- Keeps the live underside of a servo's circuit board from touching the aluminium cover below it, also after a hard landing.
- Datum: the cover's flat inner floor, z = 0, centre x = y = 0.
- Floor: 20 × 9.0 mm, with corners cut back to 2.1 mm radius about screws at (±10.4, ±4.9) mm.
- Board underside at z 1.6 mm, with soldered parts and joints below it.
- Lead cores pass over the floor with 0.45 mm beneath them.
- The toes of a rubber seal stand on the floor from x 8.8 mm outwards and must seat on bare metal.
- Up to 8.4 V; must stay in place under vibration.
- 10,000 a year.

At 8.4 V almost any unbroken plastic film insulates, so toughness and thickness decide. PET 0.125 mm thick resists solder points and still leaves about 0.32 mm under the lead cores. It is self-adhesive, which holds it against vibration without a fastener.

The film is a plain rectangle, 17.5 × 8.4 mm, cut from strip on a steel-rule die. Centred, it ends only 0.05 mm short of the rubber seal's toes, so it is best set a little away from them, to let them stand on metal. The width leaves 0.3 mm to each side of the floor for placing it by hand. Corners of R2 clear the metal round the screws by about 0.4 mm. The outline is symmetrical, so it can be turned end for end.

CAD program (build123d, mm):

```python
"""Insulating film."""

from build123d import *

FILM_L, FILM_W, FILM_R, FILM_T = 17.5, 8.4, 2, 0.125

with BuildPart() as film:
    with BuildSketch():
        RectangleRounded(FILM_L, FILM_W, FILM_R)
    extrude(amount=FILM_T)

result = film.part
```
